A guitar's vibrato bridge rocks on two posts; design the post, 800 a year. Heights are from the top of its bushing, which is flush with the body and threaded M6 x 1, 20 mm deep.

The bridge plate lies between 2.5 and 5 mm. Its hardened edge bears at 3.75 mm. The edge is 60 degrees wide, rounded to R0.25, and curved in plan to a radius of 3.6 mm, hollow toward the post. It pushes toward the neck with up to 340 N. The plate tilts 12 degrees one way and 5 the other, and may touch the post only at that edge. It must not ride up or down.

Dealers set the bridge's height from above with a hand key. Strings pass 13 mm up. Friction and wear at the edge would put the guitar out of tune, and sweat reaches everything.

Low friction and wear ask for a hard groove on a tough core, so the post is 16MnCr5. It is turned and threaded, the head is case hardened, the groove is ground, and the post is chromed.

The groove is a 90 degree vee. Round a 60 degree edge that leaves 15 degrees each way, more than the 12 needed. Its root radius of 0.4 is a little larger than the edge's 0.25, so the edge settles at the bottom. The root is 4 mm across in a 7 mm head, which holds the plate up and down.

A 4.7 mm relief between thread and head lets the thread be cut cleanly. It is the weakest section: 340 N acting 4.75 mm above its lower end gives about 160 MPa. A socket for a 2.5 mm key, 2 mm deep, ends above the groove's root. The top stands at 7.5 mm, well under the strings.

The part in CadQuery (millimetres):

```python
"""Post."""

from math import cos, pi, radians, sin, tan
import cadquery as cq

POST_HEAD_D = 7
POST_NECK_D = 4
POST_TOP = 7.5
POST_HEX = 2.55
POST_THREAD, POST_SHOULDER, POST_FOOT, POST_SOCKET, POST_PILOT = 6, 1, -15, 2, 2.5
RELIEF_W, RELIEF_DEPTH = 2, 0.65  # behind the post's thread
PLATE_T = 2.5
PLATE_Z = 2.5
GROOVE_R = 0.4
PIVOT_Z = PLATE_Z + PLATE_T / 2


def vee(root, opening, radius, reach):
    """A rounded V as (r, z) about the pivot's height, open away from the axis: a post's groove or a knife edge."""
    a = radians(opening / 2)
    apex = root - radius * (1 / sin(a) - 1)
    half = (reach - apex) * tan(a)
    flank = radius / tan(a)  # from the apex to the start of the rounding
    r, dz = apex + flank * cos(a), flank * sin(a)
    return [(reach, PIVOT_Z - half), (r, PIVOT_Z - dz), (root, PIVOT_Z), (r, PIVOT_Z + dz), (reach, PIVOT_Z + half)]


def post_groove():
    return vee(POST_NECK_D / 2, 90, GROOVE_R, POST_HEAD_D / 2)


head, t, run_out, groove = POST_HEAD_D / 2, POST_THREAD / 2, POST_SHOULDER - RELIEF_W, post_groove()

hex_r = POST_HEX / 2 / cos(pi / 6)  # to a corner
hex_corners = [(hex_r * cos(i * pi / 3), hex_r * sin(i * pi / 3)) for i in range(6)]
socket = cq.Workplane("XY", origin=(0, 0, POST_TOP)).polyline(hex_corners).close().extrude(-POST_SOCKET)
pilot = cq.Workplane("XY", origin=(0, 0, POST_TOP)).circle(POST_PILOT / 2).extrude(-(POST_SOCKET + 0.4))

post = (
    cq.Workplane("XZ")
    .moveTo(0, POST_FOOT)
    .lineTo(t - 0.6, POST_FOOT)
    .lineTo(t, POST_FOOT + 0.6)
    .lineTo(t, run_out)
    .lineTo(t - RELIEF_DEPTH, run_out)
    .lineTo(t - RELIEF_DEPTH, POST_SHOULDER)
    .lineTo(head, POST_SHOULDER)
    .lineTo(*groove[0])
    .lineTo(*groove[1])
    .threePointArc(groove[2], groove[3])
    .lineTo(*groove[4])
    .lineTo(head, POST_TOP - 0.6)
    .lineTo(head - 0.6, POST_TOP)
    .lineTo(0, POST_TOP)
    .close()
    .revolve(360, (0, 0, 0), (0, 1, 0))
    .cut(socket)
    .cut(pilot)
)

result = post
```
